Both sides of a welding robot's forearm are closed by long, round-ended cast covers. Each needs a seal against dust and splashes, IP54. Sizes are from the wrist axis, along the forearm toward the elbow.

- Forearm face: ends of 57 mm radius centred at 0 and 283 mm; its rim is 7 mm wide along the motor bay, with a 13 mm boss at each screw there.
- Cover: same centres, 56.5 mm radius, with a 4 mm rim and a boss at each screw.
- M4 screws: on the centreline at −51 and 334 mm; 50 mm either side of it at 98 and 196 mm.
- The covers come off for belt and cable work.
- Two per robot, 600 a year.

The rim decides the shape. A frame 5 mm wide, between radii of 51.5 and 56.5 mm, covers the cover's 4 mm edge and stays on the forearm's 7 mm one.

The screws lie just inside that band, so a plain frame would leave them unsealed. Each gets an eye 13.5 mm across round a 4.5 mm hole, which seals under the cover's boss. At the two end screws the eyes show 1.25 mm beyond the cover's edge.

The pattern is symmetrical about the forearm's centreline. One die therefore serves both sides, with the adhesive always toward the forearm, where the gasket stays when a cover is lifted. The material is self-adhesive NBR, 1.2 mm thick, pressed to about 1 mm.

The model, in CadQuery:

```python
"""Forearm gasket.

x runs along the forearm from the elbow axis toward the wrist axis, which lies at x = 645; the adhesive face lies on z = 0.
"""

import cadquery as cq

WRIST_X = 645  # wrist axis, ahead of the elbow axis
GASKET_T = 1.2
GASKET_EYE = 4.5
FORE_X = 362
FORE_R = 57
COVER_SCREWS = [(x, z) for x in (449, 547) for z in (50, -50)] + [(WRIST_X + 51, 0), (FORE_X - 51, 0)]
CLEAR = {3: 3.4, 4: 4.5, 5: 5.5, 6: 6.6, 8: 9, 10: 11, 12: 13.5}


def fork_outline(r):
    return cq.Workplane("XY", origin=((FORE_X + WRIST_X) / 2, 0, 0)).slot2D(WRIST_X - FORE_X + 2 * r, 2 * r)


outer = fork_outline(FORE_R - 0.5).extrude(GASKET_T)
opening = fork_outline(FORE_R - 5.5).extrude(GASKET_T)
points = COVER_SCREWS
d = 4

eyes = cq.Workplane("XY").pushPoints(points).circle(CLEAR[d] / 2 + GASKET_EYE).extrude(GASKET_T)
holes = cq.Workplane("XY").pushPoints(points).circle(CLEAR[d] / 2).extrude(GASKET_T)

result = outer.cut(opening).union(eyes).cut(holes)
```
